Between the cart's outer skin and its recessed upper wall there is a horizontal step to close. Origin: cart centre, z from the ground.

The step runs along the left side from a scanner bay's wall at y -368, round the rear left corner, and along the rear to the next bay at x 230. The skin's inner face lies at x -337 and y 497, with a 67 mm corner radius, and its top edge at z 190. The upper wall is 2 mm thick, stands on the step and has its inner face at x -308 and y 468. Two cross walls inside reach out to the skin up to z 187, where the step lies on their shoulders; above that they end at x -299.5. A safety scanner's beams pass over the step at z 198, so its top mustn't rise above z 190 and should be flat within 1 mm. It stiffens the skin and carries wall and light bars, but no payload. Make 120 a year.

A flat plate closes the step and keeps the skin's top edge straight. It is 3 mm S235, laser-cut and welded in with its top flush at z 190, which leaves 8 mm under the scanner's beams.

I make it one L-shaped piece that follows the corner, not two strips. There is then no seam at the corner to pull it out of flat, and its outer edge serves as a template for the rolled skin.

The band is 37 mm wide. From the skin it reaches under the upper wall and 8 mm past that wall's inner face, which gives room for a weld on the inside, out of sight. It stops at x -300, half a millimetre short of the cross walls where they rise past it. It has no holes and no bends.

The part in FreeCAD (millimetres):

```python
"""Ledge. Its underside is drawn on z = 0, which is z 187 from the ground in the cart; x and y are the cart's."""

import FreeCAD as App
import Part
from FreeCAD import Vector

WIDTH = 680
LENGTH = 1000
CORNER = 70
SKIRT_T = 3
LEDGE_W = 40
WAIST_T = 2
BAY_X = 232
BAY_Y = 370


def plan(inset):
    """The body's outline, drawn in by inset."""
    width = WIDTH - 2 * inset
    length = LENGTH - 2 * inset
    plate = Part.makeBox(width, length, SKIRT_T, Vector(-width / 2, -length / 2, 0))
    corners = [e for e in plate.Edges if abs(e.Length - SKIRT_T) < 1e-6]
    return plate.makeFillet(CORNER - inset, corners)


def area(*points):
    outline = Part.makePolygon([Vector(x, y, 0) for x, y in points + points[:1]])
    return Part.Face(outline).extrude(Vector(0, 0, SKIRT_T))


def between_bays():
    """The left side and the rear, from one scanner bay to the other."""
    return area((-WIDTH, WAIST_T - BAY_Y), (0, WAIST_T - BAY_Y), (0, 0), (BAY_X - WAIST_T, 0), (BAY_X - WAIST_T, LENGTH), (-WIDTH, LENGTH))


ledge = plan(SKIRT_T).cut(plan(LEDGE_W)).common(between_bays())

result = ledge
Part.show(result)
```
